A desk robot stands loose on a round plastic foot. We need the part that touches the desk: it must grip, spare the table top, and stay on when children pick the robot up by the foot.

Take the desk as z = 0 and the foot's axis as centre. The foot is moulded in ABS. Its edge is a plain ring, 90.8 mm inner and 93 mm outer radius. Its lower face is at z = 1.2. The outside is upright to z = 3.5, where the visible dome begins; leave the dome clear. Ribs inside the foot come down to z = 3.7.

The robot presses down with about 6.6 N and, in quick starts, pushes sideways with about 1.7 N. The shelf allows 110 mm radius. Rooms are 0 to 35 °C, stores 0 to 45 °C. 5,000 a year.

Grip comes first: 1.7 N sideways on 6.6 N of weight needs a friction coefficient of 0.26. A soft TPE should give that on a clean desk, to be confirmed on a sample.

A ring pushed on afterwards could be peeled off, so this one is injection moulded directly onto the foot's edge. Nothing hooks it there and the bond alone holds it, so the TPE must be a grade made to bond to ABS; a peel test on moulded samples has to confirm the hold. Its section is an L. The sole is 1.2 mm thick and runs from about 91.3 to 94.5 mm radius. The upright leg covers the outside of the edge, 1.5 mm thick, and stops at z = 3.5 where the dome starts.

There is no inner leg. The rubber stops 0.4 mm short of the foot's inner edge, which leaves a bare land for the mould core to shut on and lets the core draw straight out. The two outer corners are rounded by 0.5 mm.

CAD program (OpenSCAD, mm):

```openscad
// Stand rim.

$fn = 360;

WALL = 2.2;
STAND_R = 93;
RIM_R = 94.5;
RIM_H = 3.5;
RIM_SOLE = 1.2;
RIM_LAND = 0.4;  // bare edge of the stand inside the rim, on which the overmould's core shuts
RIM_FILLET = 0.5;

inner = STAND_R - WALL + RIM_LAND;  // it is moulded under and outside the stand's edge only, so the core draws straight out

module rim_profile() {
    hull() {
        polygon([
            [inner + 0.1, 0],
            [RIM_R - RIM_FILLET, 0],
            [RIM_R - RIM_FILLET, RIM_H],
            [STAND_R - 1, RIM_H],
            [inner, RIM_SOLE + 0.1]
        ]);
        for (z = [RIM_FILLET, RIM_H - RIM_FILLET])
            translate([RIM_R - RIM_FILLET, z])
                circle(r = RIM_FILLET, $fn = 48);
    }
}

// The stand's wall where it sits in the rim.
module stand_edge() {
    translate([STAND_R - WALL, RIM_SOLE])
        square([WALL, RIM_H]);
}

rotate_extrude()
    difference() {
        rim_profile();
        stand_edge();
    }
```
